- It shields the cable harness on the outside of a robot's lower arm and carries a hose, with an air line and a cable inside, on its back.
- Datum: the shoulder axis; x across the arm, z along it, in mm.
- The harness lies in an open channel at x -35. It is 48 mm thick, and its surface stays 4 mm below the channel's two ledges. It must leave freely at both ends.
- M5 threads in the ledges: (-93, 268), (-93, 370), (-93, 470), (24, 325), (23, 370), (23, 415). The ledge on the +x side begins at x 16, and further out below z 350.
- Above z 500 the arm's outer edge falls back by about 20 degrees, while the surface of the harness, 38 mm thick there, lies only 13 mm below the ledges' level at z 548.
- Two holders for a 32 mm hose stand at x 10. Their M5 screws are at z 255, 301, 437 and 483, and nobody can reach behind them.
- Two M5 x 6 button screws sit side by side in the cover's upper end, 44 mm apart.
- Coolant splash; 1,500 pieces a year.

The harness already lies below the ledges, so a nearly flat plate can cover it. I use 3 mm DC01, laser-cut and powder coated, about 134 mm wide and reaching from z 240 to just under 550. Both ends stay open for the harness.

At z 500 the plate bends 12 degrees towards the arm. A flat end would stand off where the arm falls back. Following the full 20 degrees would press on the harness.

Six 5.5 mm holes take the ledge screws. The hose holders need threads that cannot turn and are harder than the soft sheet, so their four holes are 6.4 mm, for M5 clinch nuts pressed in from behind. Their thread is about 3 mm deep, no more than the sheet's own would be, but it is in hardened steel. At x 10 these nuts clear the harness, whose edge is at x -11. They are 8.7 mm across and reach x 14.4, so they also clear the ledge at x 16, by 1.6 mm. The bent end also has two M5 threads.

CAD program (build123d, mm):

```python
"""Harness cover.

x is across the arm and y along it (the brief's z), both from the shoulder axis; z points away from the arm, with 0 on the ledges.
"""

import math
from typing import NamedTuple
from build123d import *

ADD = Mode.ADD
CUT = Mode.SUBTRACT
PITCH = {3: 0.5, 4: 0.7, 5: 0.8, 6: 1, 8: 1.25, 10: 1.5, 16: 2, 20: 2.5}
CLEAR = {3: 3.4, 4: 4.5, 5: 5.5, 6: 6.6, 8: 9, 10: 11, 16: 18}
AXES = {"X": Vector(1, 0, 0), "Y": Vector(0, 1, 0), "Z": Vector(0, 0, 1)}


def corners(points, r=0):
    """A polygon (u, v[, r]) with its corners rounded."""
    if sum(a[0] * b[1] - a[1] * b[0] for a, b in zip(points, points[1:] + points[:1])) < 0:
        points = points[::-1]
    circles = []
    for before, p, after in zip(points[-1:] + points[:-1], points, points[1:] + points[:1]):
        here = Vector(*p[:2])
        a, b = (here - Vector(*before[:2])).normalized(), (Vector(*after[:2]) - here).normalized()
        radius = math.copysign(p[2] if len(p) > 2 else r, a.cross(b).Z)
        centre = here + Vector(-a.Y - b.Y, a.X + b.X) * (radius / (1 + a.dot(b)))
        circles.append((centre.X, centre.Y, radius))
    return circles


def rect(u0, u1, v0, v1, r=0):
    return corners([(u0, v0), (u1, v0), (u1, v1), (u0, v1)], r)


def disc(d, at=(0, 0)):
    return [(*at, d / 2)]


def polar(r, angle, at=(0, 0)):
    return at[0] + r * math.cos(math.radians(angle)), at[1] + r * math.sin(math.radians(angle))


def moved(items, at, angle=0):
    """Spots or an outline, turned and then shifted."""
    return [(*polar(v, angle + 90, polar(u, angle, at)), *rest) for u, v, *rest in items]


def ring(d, count, start=0, at=(0, 0)):
    return [polar(d / 2, start + 360 * k / count, at) for k in range(count)]


def bearings_of(outline):
    """For each circle, the angles at which the outline meets it and leaves it."""
    leave = [math.degrees(math.atan2(b[1] - a[1], b[0] - a[0]) - math.acos((a[2] - b[2]) / math.dist(a[:2], b[:2])))
             for a, b in zip(outline, outline[1:] + outline[:1])]
    return [(a, a + (b - a) % 360 if c[2] > 0 else a - (a - b) % 360) for c, a, b in zip(outline, leave[-1:] + leave[:-1], leave)]


def sketch(outline):
    """The face inside an outline, on XY."""
    if len(outline) == 1:
        return Face(Wire([Edge.make_circle(outline[0][2], Plane((*outline[0][:2], 0)))]))
    arcs = [[Vector(*polar(r, t, (u, v))) for t in (a, (a + b) / 2, b)] for (u, v, r), (a, b) in zip(outline, bearings_of(outline))]
    edges = []
    for arc, following in zip(arcs, arcs[1:] + arcs[:1]):
        if (arc[0] - arc[2]).length > 1e-6:
            edges.append(Edge.make_three_point_arc(*arc))
        edges.append(Edge.make_line(arc[2], following[0]))
    return Face(Wire(edges))


def across(axis, level):
    return {"X": Plane.YZ.offset(level), "Y": Plane.XZ.offset(-level), "Z": Plane.XY.offset(level)}[axis]


def sign(side):
    return 1 if side[0] == "+" else -1


def on(side, level, spot=(0, 0), turn=0):
    """A place on a face that looks toward side; its z points out of the metal."""
    plane = across(side[1], level)
    return Plane(plane.from_local_coords(spot), plane.x_dir, AXES[side[1]] * sign(side)).location * Rot(0, 0, turn)


def pad(outline, axis, start, end, mode=ADD):
    extrude(across(axis, min(start, end)) * sketch(outline), abs(end - start), dir=AXES[axis], mode=mode)


def spin(profile, axis="Z", at=(0, 0), mode=ADD):
    """Revolves (diameter, level[, corner radius]) about an axis."""
    place = on("+" + axis, 0, at)
    half = sketch(corners([(d / 2, *rest) for d, *rest in profile]))
    revolve(place * (Plane.XZ * half), Axis(place.position, AXES[axis]), mode=mode)


def turned(profile):
    with BuildPart() as body:
        spin(profile)
    return body.part


class Holes(NamedTuple):
    """Drilled, tapped ("tap" blind, "thread" through) or reamed holes; sink is a spot face (diameter, height) over the level."""
    side: str
    level: float
    spots: list
    d: float
    depth: float
    kind: str = "drill"
    sink: tuple = ()

    @property
    def drill(self):
        return {"drill": self.d, "ream": round(self.d - 0.2, 1)}.get(self.kind) or round(self.d - PITCH[self.d] + 0.01, 1)

    @property
    def drilled(self):
        return self.depth + (3 * PITCH[self.d] if self.kind == "tap" else 1 if self.kind == "ream" else 0)

    def places(self, lift=0):
        return [on(self.side, self.level + sign(self.side) * lift, spot) for spot in self.spots]

    def tools(self):
        profile = [(0, self.sink[1]), self.sink, (self.sink[0], 0)] if self.sink else [(0, 0)]
        profile += [(self.d, 0), (self.d, -self.depth)]
        if self.drilled > self.depth:
            profile += [(self.drill, -self.depth), (self.drill, -self.drilled)]
        tool = turned(profile + [(0, -self.drilled - self.drill / 2 * math.tan(math.radians(20)))])
        return [place * tool for place in self.places()]

    def through(self, thickness, sink=()):
        """The matching clearance holes of a piece that lies on these."""
        return Holes(self.side, self.level + sign(self.side) * thickness, self.spots, CLEAR[self.d], thickness + 1, sink=sink)

    def threads(self):
        return [{"male": False, "d": self.d, "pitch": PITCH[self.d], "from": list(a.position), "to": list(b.position)}
                for a, b in zip(self.places(), self.places(-self.depth))]


def machine(*features):
    add([tool for feature in features for tool in feature.tools()], mode=CUT)


class Bend(NamedTuple):
    """The flange lies left of the line from start to end; the inside radius is 1.5 thicknesses."""
    start: tuple
    end: tuple
    angle: float


BEND_RADIUS, BEND_K = 1.5, 0.43


def allowance(angle, t):
    return math.radians(abs(angle)) * (BEND_RADIUS + BEND_K) * t


class Sheet(NamedTuple):
    """A blank on XY with its windows, drilled holes and bends (outermost first)."""
    t: float
    outline: list
    windows: list = []
    holes: list = []
    bends: list = []


def punched(size, spots):
    return [disc(CLEAR[size], spot) for spot in spots]


def fold(flat, bend, t):
    a, b, width = Vector(*bend.start), Vector(*bend.end), allowance(bend.angle, t)
    line, length = Plane(a, b - a, (0, 0, 1)), (b - a).length
    zone = line * Solid.make_box(length + 0.2, width, t, Plane((-0.1, -width / 2, 0)))
    beyond = line.from_local_coords((length / 2, width / 2 + 1, t / 2))
    rest, flange = sorted(flat.cut(zone).solids(), key=lambda s: s.is_inside(beyond))
    hinge = Axis(line.from_local_coords((0, -width / 2, (BEND_RADIUS + 1) * t if bend.angle > 0 else -BEND_RADIUS * t)), (b - a) * bend.angle)
    with BuildPart() as folded:
        add(rest)
        revolve(line * (across("Y", -width / 2) * sketch(rect(0, length, 0, t))), hinge, abs(bend.angle))
        add(flange.translate(-line.y_dir * width).rotate(hinge, abs(bend.angle)))
    return folded.part


HOLDER_SPOTS = [(-23, 0), (23, 0)]
CLINCH_HOLE = 6.4
RIB_TOP = -255
ARM_COVER_TAPS = Holes("-Y", RIB_TOP, [(-93, 268), (-93, 370), (-93, 470), (24, 325), (23, 370), (23, 415)], 5, 10, "tap")
ARM_HOLDERS = [((10, 278), 90), ((10, 460), 90)]
TAB_TAPS = Holes("+Z", 3, ring(44, 2, -5, (-32, 527)), 5, 3, "thread")
HARNESS_COVER = Sheet(3, corners([(-100, 240), (34, 246), (31, 400, 0), (31, 542), (-100, 548)], 6), punched(5, ARM_COVER_TAPS.spots),
                      [Holes("+Z", 3, [spot for holder in ARM_HOLDERS for spot in moved(HOLDER_SPOTS, *holder)], CLINCH_HOLE, 3), TAB_TAPS], [Bend((-100, 500), (31, 500), -12)])
sheet = HARNESS_COVER

with BuildPart() as blank:
    pad(sheet.outline, "Z", 0, sheet.t)
    for window in sheet.windows:
        pad(window, "Z", 0, sheet.t, CUT)
    machine(*sheet.holes)
    for bend in sheet.bends:
        add(fold(blank.part, bend, sheet.t), mode=Mode.REPLACE)

result = blank.part
```
